Under a sliding plate in a spring-driven switch mechanism hangs a toothed piece that turns a toggle disc by 114 degrees over 11.9 mm of travel, with 0.8 of overrun at each end. Heights count from the disc's axis: the plate lies at 19 to 21.9 and has two openings of 5.1 x 7.6, 31 apart; the disc's teeth are part of an 8-tooth pinion of module 1.5, 25 degrees, shifted by 0.3 module, and reach 6.7 out from the disc's face, with the openings centred 2.7 from it. Bosses on the disc swing up to 13.9, and at each end of travel a spring seat rises to about 16 at 17.6 from the rack's middle, and by the end of the overrun to 16.7 at 16.9; the drive can put 20 N m / 12.5 mm = 1600 N through the teeth, which run greased, and the yearly need is 20,000.

Three teeth are enough: they span 3 x 4.71 = 14.1, and the travel with both overruns is 13.6. The blank is stamped from 5 mm 16MnCr5 and its teeth are cut. The steel can be welded to the plate and then case hardened against wear.

- **Strength:** with all 1600 N at one tooth's tip, the root sees 6 x 1600 x 3.4 / (5 x 4.0²) = about 400 MPa, which asks for a hardening steel.
- **Tenons:** two, 6 long and 31 apart. The tooth force acts 12.6 below the plate, so the tenons take 1600 x 12.6 / 31 = 650 N up and down. Closer together they would take more.
- **Bridge:** its underside is at 14, just above the disc's bosses. Toward the ends it slopes up to 18, because at 14 it would strike the spring seats. The overrun sets the slope: at 16.9 from the middle the seat reaches 16.7. With a flat underside 24 long the slope is at 14 + 4.9 x 4 / 6.5 = 17.0 there, 0.3 clear of the seat. A flat of 27 with ends at 17.5 would be at 14 + 3.4 x 3.5 / 5 = 16.4, and strike it by 0.3.

The part in build123d (millimetres):

```python
"""Rack. Welded under the slide by its tenons; it turns the toggle disc on the same arm all the way.
Drawn at one end of its travel: the disc turns about the x axis, its face lies on x = 13.6, and the rack's middle is at y = -STROKE / 2."""

from math import pi, radians, tan
from build123d import *

CORNER_R = 0.8
PLAY = 0.1
SLIDE_Z = 19
SLIDE_GROUND = 2.9
RACK_X, RACK_T, RACK_BRIDGE, RACK_HEEL = 8.4, 5, (24, 5), 1  # the bridge's ends rise to the heel, over the springs, and clear their seats in the overrun too
RACK_TENON, RACK_TENON_PITCH = 6, 31
RACK_MODULE, RACK_TEETH, RACK_BACKLASH = 1.5, 3, 0.08
SECTOR_TEETH, SECTOR_ANGLE, SECTOR_SHIFT = 8, 25, 0.3  # the toggle disc carries half of such a pinion
SECTOR_R, RACK_LINE = RACK_MODULE * SECTOR_TEETH / 2, RACK_MODULE * (SECTOR_TEETH / 2 + SECTOR_SHIFT)
TOGGLE_SWING = 57
STROKE = 2 * SECTOR_R * radians(TOGGLE_SWING)
CUT = Mode.SUBTRACT


def about(middle, size):
    return (middle - size / 2, middle + size / 2)


def patch(u, v, mode=Mode.ADD):
    """Draws a rectangle over two spans."""
    with Locations((sum(u) / 2, sum(v) / 2)):
        Rectangle(abs(u[1] - u[0]), abs(v[1] - v[0]), mode=mode)


def rack_tenons():
    return [about(y, RACK_TENON) for y in about(-STROKE / 2, RACK_TENON_PITCH)]


def rack_blank():
    (bridge, height), ends = RACK_BRIDGE, about(-STROKE / 2, RACK_TENON_PITCH + RACK_TENON)
    with BuildPart() as rack:
        with BuildSketch(Plane.YZ.offset(RACK_X)) as blank:
            Polygon(*[(y, SLIDE_Z - height) for y in about(-STROKE / 2, bridge)], *[(y, SLIDE_Z - RACK_HEEL) for y in reversed(ends)], align=None)
            patch(ends, (SLIDE_Z - RACK_HEEL, SLIDE_Z))
            patch(about(-STROKE / 2, RACK_TEETH * pi * RACK_MODULE), (RACK_LINE - RACK_MODULE, SLIDE_Z))
            for tenon in rack_tenons():
                patch(tenon, (SLIDE_Z, SLIDE_Z + SLIDE_GROUND))
            fillet(blank.vertices().filter_by_position(Axis.Y, 0, SLIDE_Z + PLAY), CORNER_R)
        extrude(amount=RACK_T)
    return rack.part


blank, pitch, flank = rack_blank(), pi * RACK_MODULE, tan(radians(SECTOR_ANGLE))
with BuildPart() as rack:
    add(blank)
    with BuildSketch(Plane.YZ.offset(RACK_X)), Locations((-STROKE / 2, RACK_LINE - RACK_MODULE)), GridLocations(pitch, 0, RACK_TEETH + 1, 1):
        Trapezoid(pitch / 2 + 2 * RACK_MODULE * flank + RACK_BACKLASH, 2.25 * RACK_MODULE, 90 - SECTOR_ANGLE, align=(Align.CENTER, Align.MIN))
    extrude(amount=RACK_T, mode=CUT)

result = rack.part
```
